Your part is the last gear before the output of a tiny servo, so it sees the heaviest tooth load: 11.3 N at stall, for a second or two. It turns freely on a fixed 1.0 mm steel pin at 360 rpm.

With the deck as z = 0, it rests at z 1.9 on another gear's end, and the ceiling is at z 5.85. Both mates are on an axis 4.15 mm away:

- a driving pinion of 12 teeth, module 0.18, 25°, shift 0.18, tips 2.6, z 1.7 to 3.25; ratio 34:12, backlash 0.02;
- the output wheel, 24 teeth, module 0.25, 25°, tips 6.48, z 3.325 to 5.525, floating 0.075 each way; ratio 24:9, backlash 0.025, shifted to suit yours.

Other wheels turn underneath, up to z 1.7. Indoor damp, silicone grease, 300,000 a year.

The nine-tooth pinion is the hard part. At 11.3 N over the output wheel's 2.2 mm, with a form factor of 0.4, the root stress is about 51 MPa. Damp PA6 yields near that, so a stall may only last seconds. Its lightness and one-piece moulding still speak for it.

At 25° nine teeth need a shift of 0.20 against undercut; they get 0.23. The wall between roots and bore is 0.35 mm.

The pinion is 2.6 long and ends at z 5.7, which covers the output wheel and leaves 0.15 of float under the ceiling. Its tips are chamfered so that the wheel slides in from above. The 34-tooth wheel is 1.2 wide and stays below the output wheel.

The bore is 1.04, with enough play not to bind. The gate scar lies in a 0.3 well, clear of the wheels underneath.

CAD program (CadQuery, mm):

```python
"""Gear 4, the last before the output. z = 0 is its lower face, which stands 1.9 above the deck."""

import math
import cadquery as cq

lead_in = 0.15


class Mesh:
    def __init__(self, module, pinion, wheel, centres, pressure_angle, pinion_shift, pinion_d, wheel_d, backlash, root_clearance):
        self.module = module
        self.pinion = pinion
        self.wheel = wheel
        self.centres = centres
        self.pressure_angle = pressure_angle
        self.pinion_shift = pinion_shift
        self.pinion_d = pinion_d
        self.wheel_d = wheel_d
        self.backlash = backlash
        self.root_clearance = root_clearance


stack_centres = 4.15
meshes = [Mesh(0.15, 10, 31, 3.1, 20, 0.5, 1.94, 4.85, 0.03, 0.35),
          Mesh(0.16, 12, 40, 4.19, 20, 0.4, 2.38, 6.66, 0.03, 0.35),
          Mesh(0.2, 10, 31, stack_centres, 20, 0.4, 2.54, 6.56, 0.02, 0.25),
          Mesh(0.18, 12, 34, stack_centres, 25, 0.18, 2.6, 6.46, 0.02, 0.18),
          Mesh(0.25, 9, 24, stack_centres, 25, 0.23, 2.85, 6.48, 0.025, 0.18)]


def step(start, length, angle):
    return (start[0] + length * math.cos(math.radians(angle)), start[1] + length * math.sin(math.radians(angle)))


running_play = 0.04
gate_r, gate_well_d, gate_floor_d, gate_well_depth = 1.4, 0.9, 0.6, 0.3  # each wheel's gate scar lies sunk in a well
gear4_wheel = 1.2
gear4_pinion = 2.6
centre_pin_d = 1


def bore(d, depth, mouth=lead_in):
    """A hole that runs up from z = 0, with a lead-in at its mouth."""
    return (
        cq.Workplane("XZ")
        .polyline([(0, 0), (d / 2 + mouth, 0), (d / 2, mouth), (d / 2, depth), (0, depth)])
        .close()
        .revolve(360, (0, 0, 0), (0, 1, 0))
    )


def involute(angle):
    return math.tan(angle) - angle


def teeth_outline(mesh, teeth, shift, tip_d, mate_d):
    """Involute teeth, the first on +x. Each root is one arc, tangent to both flanks, that clears the tips of the mate."""
    angle = math.radians(mesh.pressure_angle)
    base_r = mesh.module * teeth / 2 * math.cos(angle)
    root_r = mesh.centres - mate_d / 2 - mesh.root_clearance * mesh.module

    def roll(r):
        return math.acos(min(1, base_r / r))

    def half_tooth(r):
        return (math.pi / 2 + 2 * shift * math.tan(angle)) / teeth + involute(angle) - involute(roll(r))

    def flank(r, side, tooth=0):
        return step((0, 0), r, 360 * tooth / teeth + side * math.degrees(half_tooth(r)))

    foot_r = root_r  # where the root's arc leaves the flank
    for _ in range(30):
        half_gap = math.pi / teeth - half_tooth(foot_r)
        lean = half_gap + roll(foot_r)
        bottom_r = foot_r * (math.cos(half_gap) - math.sin(half_gap) * (1 - math.sin(lean)) / math.cos(lean))
        foot_r += (root_r - bottom_r) / 2
    radii = [base_r / math.cos(roll(foot_r) + (roll(tip_d / 2) - roll(foot_r)) * k / 8) for k in range(9)]
    outline = cq.Workplane("XY").moveTo(*flank(foot_r, -1))
    for k in range(teeth):
        if foot_r < base_r:
            outline = outline.lineTo(*flank(base_r, -1, k))
        outline = (
            outline.spline([flank(r, -1, k) for r in radii[1:]], includeCurrent=True)
            .lineTo(*flank(tip_d / 2, 1, k))
            .spline([flank(r, 1, k) for r in radii[-2::-1]], includeCurrent=True)
        )
        if foot_r < base_r:
            outline = outline.lineTo(*flank(foot_r, 1, k))
        outline = outline.threePointArc(step((0, 0), root_r, 360 * (k + 0.5) / teeth), flank(foot_r, -1, k + 1))
    return outline.close()


def wheel_outline(mesh):
    """The wheel's shift is what leaves the mesh its backlash at its centres."""
    angle, teeth = math.radians(mesh.pressure_angle), mesh.pinion + mesh.wheel
    working_angle = math.acos(mesh.module * teeth / 2 * math.cos(angle) / mesh.centres)
    tight_shifts = (involute(working_angle) - involute(angle)) * teeth / (2 * math.tan(angle))
    shift = tight_shifts - mesh.pinion_shift - mesh.backlash / (2 * mesh.module * math.sin(angle))
    return teeth_outline(mesh, mesh.wheel, shift, mesh.wheel_d, mesh.pinion_d)


def pinion_outline(mesh):
    return teeth_outline(mesh, mesh.pinion, mesh.pinion_shift, mesh.pinion_d, mesh.wheel_d)


driven = meshes[3]
wheel_h = gear4_wheel
driving = meshes[4]
pinion_height = gear4_pinion
axle_d = centre_pin_d
play = running_play
well_r = gate_r

wheel, pinion = wheel_outline(driven), pinion_outline(driving)
top, tip_r = wheel_h + pinion_height, driving.pinion_d / 2

# the pinion's tips are chamfered to slide into mesh
tip_chamfer = (
    cq.Workplane("XZ")
    .polyline([(tip_r - lead_in, top), (tip_r + lead_in, top - 2 * lead_in), (tip_r + lead_in, top)])
    .close()
    .revolve(360, (0, 0, 0), (0, 1, 0))
)
gate_well = cq.Workplane(
    obj=cq.Solid.makeCone(gate_well_d / 2, gate_floor_d / 2, gate_well_depth, pnt=cq.Vector(well_r, 0, 0))
)

result = (
    wheel.extrude(wheel_h)
    .union(pinion.extrude(top))
    .cut(tip_chamfer)
    .cut(bore(axle_d + play, top))
    .cut(gate_well)
)
```
